The lifting handle of our generator bolts to a thin sheet rail at the end of the frame, and the rail can't take the twist alone. I need a stiffener behind it that carries the twist to the two uprights.

Take the middle of the gap between the uprights, 455.5 mm above ground, as datum. The uprights are 25.4 mm steel tubes, 394 mm apart at that height, each leaning inward 10° as it rises. The rail's web is 1.9 mm thick, and its flat inner face is 41.4 mm high, centred on the datum. Two M8 x 16 bolts come through from outside, 31 mm either side of centre and 3 mm above it, after passing 6.7 mm of other metal. Nobody can hold anything behind them at that stage.

A 300 N lift puts 113 N·m of twist into the part through those bolts. Frame parts are welded and coated together. 30,000 a year.

Twist is the whole job, so a solid section beats more folded sheet. Each half of the bar takes 56.5 N·m to its upright. In stock flat 38.1 x 7.94 mm that gives about 81 MPa of shear, against some 205 MPa at yield for S355. A flat of the same height but 4.76 mm thick would reach about 213 MPa and yield.

The 38.1 mm height lies on the rail's 41.4 mm flat, clear of its bends. I saw the ends at 10° to follow the leaning tubes, with 394 mm at mid-height, and weld them there and to the rail.

The two bolt holes are tapped M8 straight into the bar. The 7.9 mm of thread is nearly one diameter, the bolts reach right through it, and no nuts have to be held from behind.

The part in FreeCAD (millimetres):

```python
"""Rail bar. Lies behind the end rail, and carries the handle's twist from the hinge bolts to both uprights."""

import math
import FreeCAD as App
import Part
from FreeCAD import Vector

TUBE = 25.4
FRAME_Y = 222
LEAN = 10
KINK_Z = 387
RAIL_Z = 480
RAIL_H = 49
RAIL_BAR = (7.938, 38.1)
PIVOT_Z = 458.5
HINGE_BOLT = 31


def tan(angle):
    return math.tan(math.radians(angle))


def polar(r, angle):
    return r * math.cos(math.radians(angle)), r * math.sin(math.radians(angle))


def upright_y(z):
    return FRAME_Y - (z - KINK_Z) * tan(LEAN)


RAIL_BAR_Z = RAIL_Z - RAIL_H / 2
RAIL_BAR_L, RAIL_BAR_HOLES = 2 * upright_y(RAIL_BAR_Z) - TUBE / polar(1, LEAN)[0], [(y, PIVOT_Z - RAIL_BAR_Z) for y in (-HINGE_BOLT, HINGE_BOLT)]

t, h = RAIL_BAR
end = [(RAIL_BAR_L / 2 - z * tan(LEAN), z) for z in (-h / 2, h / 2)]
points = [Vector(-t / 2, y, z) for y, z in [*end, *[(-y, z) for y, z in reversed(end)]]]
bar = Part.Face(Part.makePolygon([*points, points[0]])).extrude(Vector(t, 0, 0))
for y, z in RAIL_BAR_HOLES:
    bar = bar.cut(Part.makeCylinder(4, t + 2, Vector(-t / 2 - 1, y, z), Vector(1, 0, 0)))

result = bar
Part.show(result)
```
